- Hollow motor shaft of a robot's elbow drive. It turns at 2,400 rpm and carries 8.3 N m at peak.
- Datum: the gear's input face, z = 0; the shaft runs toward +z.
- Gear input: 84 mm across, centring bore 40 mm and 4 mm deep, four M4 threads on a 74 mm circle.
- Magnet ring: bore 62 mm, outside 74.8, from z = 16 to 50, glued.
- Ball bearing 40 x 52 x 7, from z = 57 to 64.
- Brake hub: bore 39 mm, outside 47, from z = 71 to 88, pressed on.
- Encoder ring: bore 38 mm, from z = 93 to 100, glued.
- A 32 mm cable tube, turning at another speed, passes through the whole length.
- No pressing force may go through the gear. The four screws must be reachable from behind.
- 200 a year.

The order of assembly sets the shape. Bearing and hub are pressed on while the bare shaft stands on its flange, so every seat gets smaller toward the rear: 61.95, 42, 40.008, 39.04 and 38 mm. Each part slides over the seats behind its own. The step up to 42 mm stops the bearing.

The magnets would hide the screws on their 74 mm circle. They go on after the screws, and their 62 mm bore passes over both bearing and hub. A 65 mm collar stops them and still clears the 7 mm screw heads by 1 mm.

The flange is 84 mm across and 5 thick, with a 39.96 mm spigot for the gear. A 34 mm bore leaves 1 mm round the cable tube. The wall under the brake hub is then 2.5 mm, and the brake's torque hardly loads it. I turn the shaft from C45 bar and grind only the bearing and hub seats, where hundredths matter. Oil keeps off rust.

The part in CadQuery (millimetres):

```python
"""Medium rotor shaft. Here the gear's input face lies at z = -42, and the shaft runs from it toward -z."""

import cadquery as cq

CLEAR = {3: 3.4, 4: 4.5, 5: 5.5, 6: 6.6, 8: 9, 10: 11, 12: 13.5}
PILOT = 3
PILOT_PLAY = 0.04
BOND = 0.05
PRESS = 0.04
SEAT_FIT = 0.008

depth = 40
in_d, in_pcd, small = 84, 74, 4
stack, rotor = 30, 62
bearing = 40
support = 30
brake_t = 22

WINDING = 6
CAN_BACK = 13
SHAFT_FLANGE = 5
RING_W = 7

coupling = -depth - 2                 # face of the wave generator's hub
stack_top = -depth - 20
stack_end = stack_top - stack
wall_z = stack_end - WINDING - 3      # inside of the can's back
back_z = wall_z - CAN_BACK
brake_z = back_z - brake_t
ring_z = brake_z - 1 - RING_W         # motor encoder ring; the output ring and the tube's bearing lie behind it
tube = support + 2                    # drawn tube, turned down at both ends
hollow = tube + 2


def stepped(rows, inside=False, edge=0.4):
    """The line (r, z) of a turned outside or bore. Rows: a start height, then (diameter, end height) upward; free edges are chamfered."""
    z, rows, line = rows[0], rows[1:], []
    sign = -1 if inside else 1
    for k, (d, top) in enumerate(rows):
        below, above = (min(edge, sign * (d - rows[n][0]) / 4) if 0 <= n < len(rows) else edge for n in (k - 1, k + 1))
        line += [(d / 2 - sign * below, z), (d / 2, z + below)] if below > 0 else [(d / 2, z)]
        line += [(d / 2, top - above), (d / 2 - sign * above, top)] if above > 0 else [(d / 2, top)]
        z = top
    return line


outside = stepped([
    ring_z,
    (bearing - 2, ring_z + RING_W),
    (bearing - 1 + PRESS, back_z - 1),  # seat of the brake's hub
    (bearing + SEAT_FIT, wall_z),       # seat of the bearing
    (bearing + 2, stack_end - 2),
    (rotor - BOND, stack_top + 2),
    (rotor + 3, coupling - SHAFT_FLANGE),
    (in_d, coupling),
    (hollow + 6 - PILOT_PLAY, coupling + PILOT),
])
bore = stepped([ring_z, (hollow, coupling + PILOT)], inside=True, edge=0.3)

holes = (
    cq.Workplane("XY", origin=(0, 0, coupling))
    .polarArray(in_pcd / 2, 0, 360, 4)
    .circle(CLEAR[small] / 2)
    .extrude(-SHAFT_FLANGE)
)

result = (
    cq.Workplane("XZ")
    .polyline(outside + bore[::-1])
    .close()
    .revolve(360, (0, 0, 0), (0, 1, 0))
    .cut(holes)
)
```
